Where a fixed 50 mm tube leaves the nose and the tail of a cargo drone, an upper and a lower plastic cover meet at the tube's axis, each with a half-round notch of 28 mm radius in its 2 mm wall. Something has to close the gap between tube and covers against rain and dust and keep the two rims together under vibration and years of sun; it can be slid on from the tube's free end before the covers go on, and 600 are needed a year.

A soft ring can seal the gap and hold the rims along the tube, so this is one moulded piece of EPDM, which stands weather and ozone.

The bore is 48.8 mm. Stretched over the 50 mm tube by 2.5%, it stays put without glue. A groove 56 mm across takes the two notches, and its flanges of 60 mm lap the walls by 2 mm on each side, so neither rim can slip off along the tube.

Up and down, the ring doesn't keep the rims together. On the tube its groove swells to about 57 mm across and presses on the 56 mm notches. That seals, but it also pushes the rims apart, by up to 1 mm, and the upper cover's nearest screws are 138 mm behind its rim. So the covers' designer is asked for a lug on each rim at both sides of the tube, 12 mm square and 2 mm thick, with its middle 40 mm from the tube's axis, and for an M3 x 10 screw with a lock nut through each pair. The lugs stand outside the covers, where a key still reaches them once the covers are on. They begin 34 mm from the axis, and the ring's flanges, which swell to 61 mm across on the tube, clear them by 3.5 mm. The screws hold the rims shut against the ring, and the notches then squeeze it by about 0.5 mm all round. The covers still lack these lugs and screws, and must get them before the ring is made; until then the need to keep the rims together isn't met. The model below is of the ring alone.

The groove is 4.5 mm wide for a 2 mm wall, because the covers' faces are curved and their position varies. The ring is 17 mm long, and its outer end tapers to 55 mm.

The part in build123d (millimetres):

```python
"""Collar."""

import math
from build123d import *

TUBE_D = 50
COLLAR_D = 56


def round_off(radius, *points):
    """Rounds the corners of the sketch that lie nearest to the points."""
    fillet([min(vertices(), key=lambda v: math.dist((v.X, v.Y), p)) for p in points], radius)


def outline(*corners, mode=Mode.ADD):
    """A polygon in the sketch; a third number is that corner's radius."""
    points = [c[:2] for c in corners]
    if sum(a[0] * b[1] - a[1] * b[0] for a, b in zip(points, points[1:] + points[:1])) < 0:
        points.reverse()
    Polygon(*points, align=None, mode=mode)
    for radius in sorted({c[2] for c in corners if len(c) > 2}):
        round_off(radius, *[c[:2] for c in corners if c[2:] == (radius,)])


COLLAR_BORE = TUBE_D - 1.2  # stretched over the tube
COLLAR_PROFILE = [(COLLAR_BORE / 2, -9), (30, -9), (30, -4), (COLLAR_D / 2, -4), (COLLAR_D / 2, 0.5), (30, 0.5), (30, 4), (27.5, 8), (COLLAR_BORE / 2, 8)]

with BuildPart() as part:
    with BuildSketch(Plane.XZ):
        outline(*COLLAR_PROFILE)
    revolve(axis=Axis.Z)

result = part.part
```
